Design the top plate of the box that carries a lifting machine's turning column. The column's bearing housing passes through it and is also held by a second plate 157 mm lower, centre to centre.

All positions are from the column's axis, x forward:
- Housing: 158 mm outside diameter, welded in.
- Cross walls below, 6 mm thick: x −121 to −115 and x +109 to +115.
- Side walls below, 6 mm thick, outer faces at y ±250. Each has two tabs, 40 mm long and 5 mm high, centred at x ±65.
- Cover panels lie on top and are held by M6 screws at x −68 and +92, y ±113.

Load: an overturning moment of 8 kN m, shared with the lower plate as a horizontal couple.

Indoor and outdoor sites. One per machine, 100 a year. Welding jigs should be avoided.

A couple of 8 kN m over 157 mm puts 51 kN into this plate, in its own plane. A flat plate is stiff that way. At 10 mm thick, the rim of the housing hole sees 51,000 / (158 × 10) = 32 MPa, and the thickness also gives the M6 threads a good length.

It is laser-cut from S355, 236 × 500 mm, and lies on all four walls so that each can be welded to it. The housing hole is 158.3 mm, which lets the turned part drop in before welding.

The side walls' tabs come up at the very edge. Their slots are 40.6 mm long and break out through the side as notches. The tabs place the plate without a jig, and being 5 mm high they stay below the top face, where the covers must lie flat. The four panel holes are tapped in the plate, so no nuts are needed inside the box.

CAD program (FreeCAD, mm):

```python
"""Slew deck. The column's axis is at x = 625, y = 0, and the underside at z = 0."""

import FreeCAD as App
import Part
from FreeCAD import Vector

SIDES = (-1, 1)  # right, then left


def grid(a, b, centre=(0, 0)):
    """Four points, a and b to each side of the centre."""
    return [(centre[0] + s * a, centre[1] + t * b) for s in SIDES for t in SIDES]


WELD_GAP = 0.3  # round a turned piece that is welded into a cut hole
LARGE_HOUSING_D = 158
TENON, TENON_PLAY = (40, 5), 0.6  # tabs that locate the plates for welding: long, deep
DECK_TENONS = (560, 690)
BAY_X1 = 510
MID_X = 734
TUB = 250  # half the width of the box, over its side walls
WALL = 6
HEAVY = 10
SLEW_X = 625
SADDLE_SCREWS = grid(80, 113, (SLEW_X + 12, 0))


def oblong(x0, x1, y0, y1, r):
    plate = Part.makeBox(x1 - x0, y1 - y0, HEAVY, Vector(x0, y0, 0))
    upright = [e for e in plate.Edges if e.BoundBox.ZLength > HEAVY / 2]
    return plate.makeFillet(r, upright)


def holes(d, *centres):
    return [Part.makeCylinder(d / 2, HEAVY + 2, Vector(x, y, -1)) for x, y in centres]


def mortises(t, *centres):
    """Slots for the tabs of a plate t thick."""
    a, b = TENON[0] + TENON_PLAY, t + TENON_PLAY
    return [Part.makeBox(a, b, HEAVY + 2, Vector(x - a / 2, y - b / 2, -1)) for x, y in centres]


part = oblong(BAY_X1 - WALL, MID_X + WALL, -TUB, TUB, 3)
cuts = holes(LARGE_HOUSING_D + WELD_GAP, (SLEW_X, 0))
cuts += holes(6, *SADDLE_SCREWS)
cuts += mortises(WALL, *[(x, s * (TUB - WALL / 2)) for x in DECK_TENONS for s in SIDES])

result = part.cut(cuts)
Part.show(result)
```
